Users set a laboratory burner's flame with this part, often with damp or gloved fingers, and must see which way gives more gas: anticlockwise, as one faces the spindle's end. It is fixed for good on a 5 mm brass spindle, knurled over its last 8 mm; counted inward from the spindle's end, the plain neck runs on to 15.8 mm and the valve's face lies at 19 mm, which the part must not touch. Shutting takes up to 0.3 N m and rough hands give 1 N m. It may stand 25 mm beyond the spindle's end, must stay below 60 °C while the burner is alight, and is wiped with 70% ethanol; the yearly need is 50,000.

A poor conductor suits a control that must stay touchable, and PA6 is tough enough to be pressed onto a knurl. The hub's bore is 4.9 mm for the 5 mm neck, so the knurl bites in and no screw is needed. A step in the bore marks the spindle's full depth.

At 22.4 mm across, 1 N m takes 1000/11.2 = 89 N at the rim, about what a hard grip gives. Twelve flutes help wet fingers. They run out at the crown's step, so the mould opens straight, with 1° of draft.

The bore's step lies 10 mm in, which keeps the open end 19 − 10 = 9 mm from the valve's face; of the 24.4 mm length, 14.4 mm stands beyond the spindle's end. A solid knob would sink and cool slowly, so it is a 2.2 mm shell with an 8.8 mm hub, tied by four 1.2 mm ribs. A widening crescent with plus and minus signs is sunk 0.3 mm into the crown.

The part in CadQuery (millimetres):

```python
"""Knob, crown up, with its open end at Z = 0 and the spindle's end at Z = 10.

KNOB_X and SPINDLE_END count from the burner's axis, with the valve shut.
"""

from math import radians, tan
import cadquery as cq

NECK_D = 5
SPINDLE_END = 42
KNOB_X, KNOB_L, KNOB_R, KNOB_DRAFT, KNOB_WALL, KNOB_EDGE = 32, 24.4, 11.2, 1, 2.2, 0.8
FLUTES, FLUTE_W, FLUTE_DEEP, FLUTE_Z, FLUTE_POSE = 12, 1.7, 0.6, 10.5, 20
KNOB_HUB_D, KNOB_HUB_Z, KNOB_GRIP, KNOB_CORE_D, KNOB_RIBS, KNOB_RIB_W = 8.8, 1, 0.1, 4, 4, 1.2
SWEEP_R, SWEEP_INNER, SWEEP_DEEP = 8.2, (1.4, 6.4), 0.3  # the crescent widens toward more gas
SIGN_R, SIGN_BAR, PLUS_AT, MINUS_AT = 6.6, (3.2, 0.9), 190, -33  # a plus and a minus at its ends

Z_AXIS = (0, 0, 0), (0, 0, 1)


def slope(angle):
    return tan(radians(angle))


def half_section(*points, rounds=()):
    """A face to revolve about Z, from (radius, height) points; rounds are (point, radius)."""
    face = cq.Sketch().polygon([*points, points[0]])
    for point, radius in rounds:
        face = face.reset().vertices(cq.selectors.NearestToPointSelector((*point, 0))).fillet(radius)
    return cq.Workplane("XZ").placeSketch(face.reset())


lean, floor, seat = KNOB_L * slope(KNOB_DRAFT), KNOB_L - KNOB_WALL, SPINDLE_END - KNOB_X
inside, grip = KNOB_R - KNOB_WALL, (NECK_D - KNOB_GRIP) / 2

# Shell, with a stepped crown
crown = KNOB_R - lean - FLUTE_DEEP
knob = half_section(
    (inside, 0), (KNOB_R, 0), (KNOB_R - lean, KNOB_L - 2), (crown, KNOB_L - 1.3), (crown, KNOB_L), (0, KNOB_L), (0, floor), (inside - lean, floor),
    rounds=[((KNOB_R, 0), KNOB_EDGE), ((crown, KNOB_L), KNOB_EDGE), ((inside - lean, floor), 1)],
).revolve(360, (0, 0, 0), (0, 1, 0))
flute_l = KNOB_L - FLUTE_Z
spread = 2 * flute_l * slope(KNOB_DRAFT)
flute = (
    cq.Workplane("XY", origin=(0, 0, FLUTE_Z))
    .rect(2 * FLUTE_DEEP - 0.1, FLUTE_W)
    .workplane(offset=flute_l)
    .rect(2 * FLUTE_DEEP - 0.1 + spread, FLUTE_W + spread)
    .loft()
    .translate((KNOB_R - FLUTE_Z * slope(KNOB_DRAFT), 0, 0))
)
for i in range(FLUTES):
    knob = knob.cut(flute.rotate(*Z_AXIS, FLUTE_POSE + i * 360 / FLUTES))

# Ribbed hub; the spindle's knurl bites into its bore
hub = KNOB_HUB_D / 2
knob = knob.union(
    half_section(
        (0, KNOB_HUB_Z), (hub - 0.2, KNOB_HUB_Z), (hub, floor), (hub + 1, floor), (hub + 1, floor + 1), (0, floor + 1),
        rounds=[((hub, floor), 0.8)],
    ).revolve(360, (0, 0, 0), (0, 1, 0))
)
rib_l = 2 * inside + 1
narrowing = 2 * (floor - seat) * slope(0.5)
rib = (
    cq.Workplane("XY", origin=(0, 0, seat))
    .rect(rib_l - narrowing, KNOB_RIB_W - narrowing)
    .workplane(offset=floor - seat)
    .rect(rib_l, KNOB_RIB_W)
    .loft()
)
for angle in range(0, 180, 360 // KNOB_RIBS):
    knob = knob.union(rib.rotate(*Z_AXIS, angle))
knob = knob.cut(
    half_section(
        (0, KNOB_HUB_Z), (grip + 0.4, KNOB_HUB_Z), (grip, KNOB_HUB_Z + 0.7), (grip, seat), (KNOB_CORE_D / 2, seat), (KNOB_CORE_D / 2 - 0.2, floor), (0, floor),
    ).revolve(360, (0, 0, 0), (0, 1, 0))
)

# Crescent and signs on the crown
top = cq.Workplane("XY", origin=(0, 0, KNOB_L))
half = top.center(0, SWEEP_R).rect(4 * SWEEP_R, 2 * SWEEP_R).extrude(-SWEEP_DEEP).rotate(*Z_AXIS, -12)
crescent = (
    top.circle(SWEEP_R)
    .moveTo(SWEEP_INNER[0], 0)
    .circle(SWEEP_INNER[1])
    .extrude(-SWEEP_DEEP)
    .intersect(half)
)
knob = knob.cut(crescent)
bar = top.rect(*SIGN_BAR).extrude(-SWEEP_DEEP)
for angle, turn in ((PLUS_AT, 0), (PLUS_AT, 90), (MINUS_AT, 0)):
    knob = knob.cut(bar.rotate(*Z_AXIS, turn).translate((SIGN_R, 0, 0)).rotate(*Z_AXIS, angle))

result = knob
```
